In a vacuum glove box, a hand screw pushes each antechamber door onto its seal and pulls it off again. The screw's end must turn while the door stands still. This part couples the two.

Measured from the door's outer face:
- A thrust washer, 20 mm across and 2 thick, lies on the door. On it stands the screw's head, 20 across and 4 thick, then a plain 14 mm shank. The screw is stainless steel, the washer bronze.
- The door has four M4 threads, 6.1 mm deep, on a 29 mm pitch circle.
- A crossbar passes over at 19 mm, and the door must back off at least 5 mm toward it.
- Pull: up to 1.8 kN, if someone unscrews with 5 N m while vacuum still holds the door.
- The part slides on over the shank, from the end away from the door.
- It is wiped with water and 70% ethanol, at 10 to 40 °C.
- 400 are needed a year.

A round cap does the job: a 20.3 mm pocket for washer and head, closed by a lip with a 14.3 mm bore. The pocket is 6.3 mm deep for 6 mm of parts, so the screw turns freely with 0.3 mm of end play.

The stainless head rubs on the lip under load, and stainless on stainless would gall. So the part is turned and bored from phosphor bronze, then nickel plated. The pocket, with the lip's inner face and bore, gets its last cut after plating: head and shank must run on bare bronze, as nickel can gall on stainless too.

The lip is 2.7 mm thick. A pull of 1.8 kN shears it with 1800 / (π x 20.3 x 2.7) = 10 MPa.

Total thickness is 9 mm. M4 x 14 screws then reach 5 mm into the door's threads. Their 4 mm heads bring the height to 13, which leaves 6 mm of travel under the crossbar.

At 38 mm across, the cap carries the 7 mm screw heads fully on its face. The 4.5 mm holes keep about 2 mm of wall to the pocket and to the rim.

CAD program (build123d, mm):

```python
"""Retainer. Holds the screw's tip to the door, and lets it turn."""

from math import cos, radians, sin
from build123d import *

ON_BASE = (Align.CENTER, Align.CENTER, Align.MIN)
SCREW_D = 14
TIP_D = 20
TIP_T = 4
THRUST_T = 2
RETAINER_D, RETAINER_T, RETAINER_PCD, SWIVEL_PLAY = 38, 9, 29, 0.3


def polar(r, angle):
    return r * cos(radians(angle)), r * sin(radians(angle))


RETAINER_HOLES = [polar(RETAINER_PCD / 2, 45 + 90 * k) for k in range(4)]


def stack(steps, z=0):
    """Adds round steps (diameter, length), one on the other."""
    for d, length in steps:
        with Locations((0, 0, z)):
            Cylinder(d / 2, length, align=ON_BASE)
        z += length


def bore(d, start, end, places=((0, 0),)):
    """Cuts holes along Z."""
    with Locations(*[(x, y, (start + end) / 2) for x, y, *_ in places]):
        Cylinder(d / 2, abs(end - start), mode=Mode.SUBTRACT)


def rim(part, z, d):
    """The round edge of that diameter at that height."""
    return [e for e in part.edges().filter_by(GeomType.CIRCLE) if abs(e.arc_center.Z - z) < 1e-4 and abs(2 * e.radius - d) < 1e-4]


with BuildPart() as retainer:
    stack([(RETAINER_D, RETAINER_T)])
    chamfer(rim(retainer, RETAINER_T, RETAINER_D), 0.5)
    bore(SCREW_D + SWIVEL_PLAY, 0, RETAINER_T)
    bore(TIP_D + SWIVEL_PLAY, 0, THRUST_T + TIP_T + SWIVEL_PLAY)
    bore(4.5, 0, RETAINER_T, RETAINER_HOLES)

result = retainer.part
```
